A gearmotor sticks out backward from the foot of a robot's arm and lies over the open deck. It needs a housing against rain, mud and knocks. Lengths are from the foot's rear face, along the motor's axis.

- Motor mount: 24 mm across, standing out 13 mm, with two M3 threads in its side at 7 mm, 90° apart.
- Motor: 22 mm across, up to 65 mm; encoder up to 73 mm, with leads from its end.
- A 4.6 mm cable leaves at the far end through an M8 x 1 gland.
- Deck 26 mm below the axis.
- 40 a year.

An open tube would need an end cap and one more joint to seal. I turn the housing from 30 mm bar with its end left closed, so the only openings are the mouth, two screw holes and the gland's thread. The sliding fit doesn't seal by itself: the mouth is bedded against the foot in sealant, and so are the two screw heads. The gland has its own seal ring.

The bore is 24.04 mm, a sliding fit on the mount, and runs straight to the end. It clears the motor by 1 mm all round. With 91 mm of depth, 18 mm remain behind the encoder for the leads to turn into the cable.

The wall is 3 mm. It lets the countersunk M3 heads sit flush near the mouth and takes a knock from above. The end is 5 mm thick to give the gland enough thread.

At 15 mm radius the tube clears the deck by 11 mm. A shallow groove, 6 mm wide, runs round it near the mouth and leaves 2 mm of wall. Aluminium 6061 is strong enough, as no drive load passes through.

The model, in build123d:

```python
"""Yaw motor tube; z runs along the motor's axis, away from the foot, whose rear face is at z = 35."""

import math
from collections import namedtuple
from build123d import *

Z = Vector(0, 0, 1)
CUT = Mode.SUBTRACT
FIT = 0.02
PITCH = {2: 0.4, 2.5: 0.45, 3: 0.5, 4: 0.7, 5: 0.8, 6: 1}
CLEAR = {2: 2.4, 2.5: 2.9, 3: 3.4, 4: 4.5, 5: 5.5, 6: 6.6}
GLAND_M = 8
GLAND_PITCH = 1
YAW_X = 215
FOOT_REAR = 180
YAW_TUBE_D, YAW_TUBE_L, YAW_TUBE_SCREWS = 30, 96, (0, 90)
MOUNT_D = 24
Bore = namedtuple("Bore", "kind at out d depth seat sink pitch")
BORES, PROFILES = [], []  # hole table and turned outlines of the pieces built so far


def at(points, out):
    """A place at each point, with Z pointing out of the work."""
    return [Plane(origin=p, z_dir=out).location for p in points]


def radial(radius, angles, z):
    """Places round a shaft or drum, with Z pointing away from its axis."""
    return [Rot(0, 0, a) * Pos(radius, 0, z) * Rot(0, 90, 0) for a in angles]


def figure(plane, *points):
    """A closed sketch through corners (u, v), or (u, v, radius) where they are rounded."""
    with BuildSketch(plane) as sketch:
        Polygon(*[p[:2] for p in points], align=None)
        for u, v, radius in (p for p in points if len(p) > 2):
            fillet(sketch.vertices().sort_by_distance((u, v))[0], radius)
    return sketch.sketch


def side(y):
    return Plane.XZ.offset(-y)


def turned(*points, y=0):
    """Revolves an outline of corners (r, z), or (r, z, chamfer), about Z, or off centre by y."""
    outline = []
    for before, (r, z, *edge), after in zip(points[-1:] + points[:-1], points, points[1:] + points[:1]):
        for other in (before, after) if edge else ():
            share = edge[0] / math.dist((r, z), other[:2])
            outline.append((r + (other[0] - r) * share, z + (other[1] - z) * share))
        if not edge:
            outline.append((r, z))
    PROFILES.append(outline)
    revolve(figure(side(y), *outline), Axis((0, y, 0), Z))


def groove(r, root, z0, z1):
    """Corners of a groove in a turned outline."""
    return (r, z0), (root, z0), (root, z1), (r, z1)


def sunk(kind, points, out, d, depth, outline, seat=None, sink=0, pitch=0):
    """Cuts a hole of the given outline at each point, or at each place if out is None."""
    places = points if out is None else at(points, out)
    outline = [(0, outline[0][1]), *outline] + ([(0, outline[-1][1])] if outline[-1][0] else [])
    tool = Solid.revolve(Face(Wire.make_polygon([(r, 0, z) for r, z in outline])), 360, Axis.Z)
    with Locations(*places):
        add(tool, mode=CUT)
    BORES.extend(Bore(kind, tuple(p.position), tuple(Plane(p).z_dir), d, depth, seat, sink, pitch) for p in places)


def countersink(d, sink):
    return [(sink / 2, 0.3), (sink / 2, 0), (d / 2, (d - sink) / 2)] if sink else [(d / 2, 0)]


def drilled(points, out, d, depth, seat=None, sink=0):
    """Through holes; seat is a counterbore (diameter, height) above the point, sink a countersink's diameter."""
    mouth = [(seat[0] / 2, seat[1]), (seat[0] / 2, 0), (d / 2, 0)] if seat else countersink(d, sink)
    sunk("drill", points, out, d, depth, mouth + [(d / 2, -depth)], seat, sink)


def tapped(points, out, m, depth, blind=True, pitch=None, sink=0):
    """Threads at their major diameter; a blind one is drilled three pitches deeper."""
    pitch = pitch or PITCH[m]
    core, low = (m - pitch) / 2, -depth - 3 * pitch
    end = [(core, -depth), (core, low), (0, low - 0.6 * core)] if blind else []
    sunk("blind tap" if blind else "tap", points, out, m, depth, countersink(m, sink) + [(m / 2, -depth)] + end, sink=sink, pitch=pitch)


start = YAW_X - FOOT_REAR
with BuildPart() as tube:
    turned((MOUNT_D / 2 + FIT, start, 0.4), (YAW_TUBE_D / 2, start, 0.4), *groove(YAW_TUBE_D / 2, 14, start + 16, start + 22), (YAW_TUBE_D / 2, start + YAW_TUBE_L, 2),
           (0, start + YAW_TUBE_L), (0, start + YAW_TUBE_L - 5), (MOUNT_D / 2 + FIT, start + YAW_TUBE_L - 5))
    tapped([(0, 0, start + YAW_TUBE_L)], Z, GLAND_M, 5, blind=False, pitch=GLAND_PITCH)
    drilled(radial(YAW_TUBE_D / 2, YAW_TUBE_SCREWS, 42), None, CLEAR[3], 4, sink=6.7)

result = tube.part
```
